This nut clamps a drone's cruise propeller and forms the tip of the fuselage's nose, so it should also part the air.

Take the front face of the propeller's hub as the datum. The hub is 24 mm across. An M6 stud stands 12 mm out of it. Two pins in the hub pass on the motor's torque, so the nut only has to clamp; allow for tightening to 2 N·m. The shaft turns at 6,500 rpm, and imbalance would shake a camera further back.

Crews change propellers at the roadside with one simple hand tool that must not slip off a smooth nose. Nothing limits the length ahead of the hub. It meets dust, grit and wet grass. Fifty a year.

At 6,500 rpm everything has to run true with the thread, so I turn the nut from 6061-T6 bar. Aluminium keeps the mass at the nose small. 2 N·m on M6 clamps with roughly 2 / (0.2 × 0.006) = 1,700 N, and 12 mm of engaged thread carries that easily. The thread is 15 mm deep, so the stud can't bottom before the hub is tight.

The base is 24 mm across, like the hub, and straight for 10 mm. A tangent arc then runs to a 4 mm tip at 34 mm.

Flats for a spanner would spoil the nose. A 3 mm cross hole, 23 mm up, takes a tommy bar instead, and leaves 2 mm of metal above the drilled bore's end. On the curved flank a drill would wander, so each mouth gets a 5 mm spot face. Having two keeps the nut in balance.

The part in CadQuery (millimetres):

```python
"""Spinner nut."""

import cadquery as cq

SIDES = (1, -1)  # right, left
SPINNER_D, SPINNER_L, SPINNER_BAND, SPINNER_TIP, SPINNER_DRILL, SPINNER_THREAD, TOMMY_Z, TOMMY_D = 24, 34, 10, 4, 18, 15, 23, 3
TOMMY_SPOT_D, TOMMY_SPOT_X = 5, 8  # a spot face at each mouth of the cross hole: the drill starts square, and the nut stays in balance

r, tip = SPINNER_D / 2, SPINNER_TIP / 2
nut = (
    cq.Workplane("XZ")
    .moveTo(tip, SPINNER_L)
    .lineTo(0, SPINNER_L)
    .lineTo(0, SPINNER_DRILL + 1.5)
    .lineTo(2.5, SPINNER_DRILL)
    .lineTo(2.5, SPINNER_THREAD)
    .lineTo(3, SPINNER_THREAD)
    .lineTo(3, 0)  # M6 propeller shaft
    .lineTo(r, 0)
    .lineTo(r, SPINNER_BAND)
    .tangentArcPoint((tip, SPINNER_L), relative=False)
    .close()
    .revolve(360, (0, 0), (0, 1))
)

# for a tommy bar
nut = nut.cut(cq.Workplane("YZ", origin=(-r, 0, TOMMY_Z)).circle(TOMMY_D / 2).extrude(SPINNER_D))
for s in SIDES:
    spot = (
        cq.Workplane("YZ", origin=(s * TOMMY_SPOT_X, 0, TOMMY_Z))
        .circle(TOMMY_SPOT_D / 2)
        .extrude(s * (r - TOMMY_SPOT_X))
    )
    nut = nut.cut(spot)

result = nut
```
